A shutter is made of five glass strips that rise one behind the other. While it is shut, nobody may push a single strip up and reach in. Each seam therefore needs two pairs of catches: one catch on the back of the lower strip's top edge, and one on the front of the next strip's foot.

Where two strips lap, they overlap 10 mm in height with a gap of 5 mm between the panes. The panes are 4 thick and run in guides whose faces are 260 to either side of the middle. Lifting the lowest strip must still free the others, and the panes can't be drilled. Reckon with a push of 100 N on one strip. Cleaned with the glass. 400 a year.

Since the glass has no holes, the catch must be bonded, and a plain square bar gives it a flat face. I saw it from bright 4 x 4 stainless bar, 30 long, and tumble it. All sixteen are the same.

At 4 mm thick it leaves 1 mm to the opposite pane, so two catches overlap by 3 mm. In height two of them take 8 of the 10 mm, so a strip can rise only 2 mm before its catch meets the one above. When the lowest strip rises, its own catch moves away and frees the next.

The bond is 30 x 4 = 120 mm². With 100 N on two catches it sees 0.4 MPa in shear, which is low for a glass adhesive. The catches meet 1 to 4 mm off the pane, 2.5 mm on average, so the push also peels: 50 N x 2.5 mm over 30 x 4² / 6 = 80 mm³ gives 1.6 MPa at the bond's edge. That is more than the shear, but still low for such an adhesive. The length needs no precision.

The model, in CadQuery:

```python
"""Strip hook. One on the back of a strip's top edge lies over one on the front of the next strip's foot, so no strip rises before the lowest one."""

import cadquery as cq

HOOK_SIZE = (30, 4, 4)

hook = cq.Workplane("XY").box(*HOOK_SIZE, centered=(True, True, False))

result = hook
```
